- Seals a sheet-steel connector box to a milled iron pad, about 187 x 275 mm, on a machine's foot in a dusty hall.
- Datum: the box's centre; x along its short side, y along its long side.
- The box has two pieces: a tray floor, 124 x 248 mm, and a hood whose two foot strips, 23 mm wide, end at x = ±88 and run to y = ±130.
- M6 screws hold the hood at (±79, ±100) and the tray at (±47, -18) and (±47, 100).
- Cables rise from an opening in the pad, about 95 x 98 mm, centred on (-3, 45). They pass the tray in a rubber entry, 71 mm across below the sheet, at (-1, 40).
- An M6 earth stud with its nut, 11.5 mm over the corners, stands on bare iron at (0, -22), in a 22 mm window in the tray's floor. Nothing soft may be clamped in that joint.
- 150 a year.

Tray and hood both need sealing against the same pad, so one sheet lies under both, 176 x 260 mm, flush with the hood's feet. Separate frames would leave a joint between them.

It is EPDM, 2 mm thick, and near the screws it is squeezed to about 1.6 mm. The tray's end at y = -124 can't be sealed so: it lies 106 mm beyond the tray's nearest screws, and its 2 mm sheet is too limp to squeeze the rubber there, so dust would creep in. The gasket therefore goes on with a 3 mm bead of non-setting butyl sealant on both faces, along y = -118. The bead runs from x = -75 to 75 and ends under the hood's feet; one as long as the tray's end, 124 mm, would stop 3 mm short of each foot. At each of the tray's four corners the hood's bend leaves a notch over the rubber, up to 4 mm high, and a dab of the same sealant fills it. As the sealant never sets, the hood still comes off. At 150 a year a cutting die isn't worth its price, so the outline and holes are cut by laser.

- Eight 6.6 mm holes pass the M6 screws.
- A 76 mm hole clears the cable entry's 71 mm body by 2.5 mm all round, so the rubber entry isn't pinched.
- A 22 mm window surrounds the earth stud. The nut stands on iron, and the earth joint clamps only metal, which can't creep and come loose as rubber would.

The model, in OpenSCAD:

```openscad
// Box gasket. It lies on z = 0, and the box's centre is at x = 413, y = 0.

$fn = 96;

function grid(xs, ys) = [for (x = xs, y = ys) [x, y]];

CLEAR_6 = 6.6;
BOX_FRONT = 348;
BOX_REAR = 478;
BOX_WIDE = 260;
BOX_FOOT = 23;
BOX_SCREWS = grid([BOX_FRONT - 14, BOX_REAR + 14], [-100, 100]);
TRAY_SCREWS = grid([BOX_FRONT + 18, BOX_REAR - 18], [-18, 100]);
GASKET = 2;
LEAD_ENTRY = 68;
LEAD_ENTRY_AT = [412, 40];
EARTH_AT = [413, -22];
EARTH_WINDOW = 22;

start = BOX_FRONT - BOX_FOOT;
end = BOX_REAR + BOX_FOOT;

module gasket() {
    linear_extrude(GASKET)  // fitted with a bead of butyl sealant on both faces, along y = -118
        difference() {
            translate([(start + end) / 2, 0])
                square([end - start, BOX_WIDE], center = true);
            translate(LEAD_ENTRY_AT)
                circle(LEAD_ENTRY / 2 + 4);
            translate(EARTH_AT)
                circle(d = EARTH_WINDOW);
            for (at = concat(BOX_SCREWS, TRAY_SCREWS))
                translate(at)
                    circle(d = CLEAR_6);
        }
}

gasket();
```
